A shuttle's large fixed side window is bonded to a narrow metal flange along its top edge. Between its welded ends the flange needs holding to the roof beam. Datum: the top outer edge of the beam; y outward, z up.

1. Beam: aluminium box 40 × 40 mm.
2. Flange: aluminium, 8 mm thick and 38 mm wide, its top leaning 6° inward. Its inner face passes through y = 118 at z = −109.
3. Four stays, 150 and 450 mm either side of the window's middle. The flange follows the glass: it spans z = −136 to −98 at the inner two and about −150 to −112 at the outer two. One shape should serve all four.
4. The body skin's inside is 86 mm out at z = 0, and about 140 mm out at z = −109.
5. The 31 kg pane rests on eight such supports: about 115 N each at 3 g.

Yearly need: 600.

All it has to do is bridge a gap of about 120 mm outward and 105 mm down between two aluminium parts. A flat piece of 6061-T6, laser-cut from 8 mm plate and welded at both ends, does this without a bend.

It stands on edge to the load. At the beam it is 30 mm high, so 115 N on a lever of 120 mm gives 14 N m over 8 × 30² / 6 = 1,200 mm³, or 12 MPa. The arm stays about 28 to 35 mm deep along its length.

The outer end is cut to the flange's 6° lean and is 42 mm long, from z = −151 to −109. That is longer than any one joint needs. It meets 28 mm of the flange at the two inner places and about 38 mm at the two outer ones, so the same piece fits all four. The top corner is rounded at 20 mm, inside the skin.

The part in build123d (millimetres):

```python
"""Upper pane stay.

Drawn flat, x outward and y up, in the vehicle's own measures: the beam's top outer edge lies at (680, 2015).
"""

import math
from build123d import *

PLATE_T = 8
HEADER_Y = (640, 680)
HEADER_Z = (1975, 2015)
PANE_FLANGES = {"upper": (807, 1895, -6), "lower": (800.5, 336, 9.3)}  # each lies in a plane: y and z of its outer face, level with the pane's edge, and lean
CUT = Mode.SUBTRACT


def sin(degrees):
    return math.sin(math.radians(degrees))


def tan(degrees):
    return math.tan(math.radians(degrees))


def path(corners, closed=False):
    """Straights and tangent arcs through corners (u, v) or (u, v, radius)."""
    points, runs = [Vector(c[0], c[1]) for c in corners], []
    for k, (p, c) in enumerate(zip(points, corners)):
        if len(c) > 2 and c[2]:
            a, b = (points[k - 1] - p).normalized(), (points[(k + 1) % len(points)] - p).normalized()
            half = a.get_angle(b) / 2
            runs.append((p + a * (c[2] / tan(half)), p + (a + b).normalized() * (c[2] / sin(half) - c[2]), p + b * (c[2] / tan(half))))
        else:
            runs.append((p,))
    edges = []
    for run, after in zip(runs, runs[1:] + (runs[:1] if closed else [None])):
        if len(run) == 3:
            edges.append(Edge.make_three_point_arc(*run))
        if after and (after[0] - run[-1]).length > 1e-6:
            edges.append(Edge.make_line(run[-1], after[0]))
    return Wire(edges)


def shape(corners):
    """The face inside corners, looking up."""
    twice = sum(a[0] * b[1] - b[0] * a[1] for a, b in zip(corners, [*corners[1:], corners[0]]))
    return Face(path(list(corners)[:: 1 if twice > 0 else -1], closed=True))


UP = Vector(0, 0, 1)


def plate(outline, thickness, cuts=()):
    with BuildPart() as part:
        extrude(outline, amount=thickness, dir=UP)
        if cuts:
            add(cuts, mode=CUT)
    return part.part


def flange_place(name):
    """On the outer face of a pane flange: y runs up its plane, z inward."""
    y, z, lean = PANE_FLANGES[name]
    return Pos(0, y, z) * Rot(90 - lean, 0, 0)


def behind_flange(name, v):
    return tuple((flange_place(name) * Pos(0, v, PLATE_T)).position)[1:]


y, (low, high) = HEADER_Y[1], HEADER_Z

result = plate(shape([(y, low), behind_flange("upper", -30), behind_flange("upper", 12), (y + 20, high - 10, 20), (y, high - 10)]), PLATE_T)
```
